A small four-wheeled indoor cart hangs its wheel drives under two rails that run along its direction of travel. Design the rail; 40 are needed a year.

Datum: the rail's mid-length and centreline.
- It closes the gap between two cross rails, whose faces are 518 mm apart and 20 mm high. Its underside is flush with theirs, 95 mm above the floor.
- Two wheel drives bolt up against the underside with M5 bolts, at ±143 and ±197 mm along, 7 mm inboard.
- A tray bolts down on top with M5, at ±100 mm along, 7 mm outboard. It brings about 3 kg.
- A 20 mm square leg is welded underneath at each ±246 mm.
- Each tyre touches the floor 92 mm outboard of the centreline. At worst it brings 166 N up and 106 N outward.
- Indoors, wiped with disinfectant.

The wheel stands well outboard, so the rail is mainly twisted: 166 x 0.092 + 106 x 0.105 = 26 N m for each drive. That calls for a closed section. I take steel tube 30 x 20 x 2 mm, sawn to 518 mm, welded in and painted. The twist gives 26,400 / (2 x 28 x 18 x 2) = 13 MPa.

The 30 mm width helps the bolts. The drive's foot bears on the outer edge of the flat underside, 12 mm from the centreline, while the bolts sit 7 mm inboard. This 19 mm lever holds the 23 N m at that edge with about 610 N in each of two bolts.

A 2 mm wall is too thin for a useful M5 thread, so the six holes are 7 mm, for rivet nuts. They are countersunk to 8.2 mm so that the nuts' heads lie under the face, and drilled after welding so that heat doesn't shift them. The welds shut both ends, so a 3 mm vent goes in the underside.

The model, in FreeCAD:

```python
"""Drive rail."""

import FreeCAD as App
import Part
from FreeCAD import Vector

BASE_W = 570
SKIRT_T = 6
TUBE = 20
DRIVE_RAIL_W, DRIVE_RAIL_T, DRIVE_RAIL_R, RAIL_NUT_OFF = 30, 2, 3, 7  # the wheel brackets are bolted inboard of its middle, and bear on its outer edge
POST_X = BASE_W / 2 - SKIRT_T - TUBE / 2
DRIVE_RAIL_L = 2 * POST_X - TUBE
RIVET_NUT_D = 7
RIVET_NUT_HEAD = 8
RIVET_NUT_SUNK = 0.1
RIVET_NUT_SINK = RIVET_NUT_HEAD + 2 * RIVET_NUT_SUNK
VENT_D = 3
WHEEL_BASE = 340
BRACKET_BOLT_X = 27
FLOOR_SCREW_X = (-100, 100)
UP = Vector(0, 0, 1)
DOWN = Vector(0, 0, -1)
SIDES = (-1, 1)
RAIL_VENT = (Vector(0, 0, -TUBE / 2), DOWN)
DRIVE_RAIL_NUTS = [(Vector(a * WHEEL_BASE / 2 + b * BRACKET_BOLT_X, -RAIL_NUT_OFF, -TUBE / 2), DOWN) for a in SIDES for b in SIDES] + [(Vector(x, RAIL_NUT_OFF, TUBE / 2), UP) for x in FLOOR_SCREW_X]


def rounded_bar(length, width, height, r):
    """A bar along X, centred on the origin, with its long edges rounded."""
    bar = Part.makeBox(length, width, height, Vector(-length / 2, -width / 2, -height / 2))
    return bar.makeFillet(r, [e for e in bar.Edges if e.BoundBox.XLength > length / 2])


length = DRIVE_RAIL_L
nuts = DRIVE_RAIL_NUTS
vent = RAIL_VENT
width = DRIVE_RAIL_W
wall = DRIVE_RAIL_T
r = DRIVE_RAIL_R

tube = rounded_bar(length, width, TUBE, r).cut(
    rounded_bar(length, width - 2 * wall, TUBE - 2 * wall, r - wall)
)

point, outward = vent
tube = tube.cut(Part.makeCylinder(VENT_D / 2, 2 * wall, point, outward * -1))

sink_depth = (RIVET_NUT_SINK - RIVET_NUT_D) / 2  # 90 degree countersink
for point, outward in nuts:
    inward = outward * -1
    hole = Part.makeCylinder(RIVET_NUT_D / 2, 2 * wall, point, inward)
    sink = Part.makeCone(RIVET_NUT_SINK / 2, RIVET_NUT_D / 2, sink_depth, point, inward)
    tube = tube.cut(hole).cut(sink)

result = tube
Part.show(result)
```
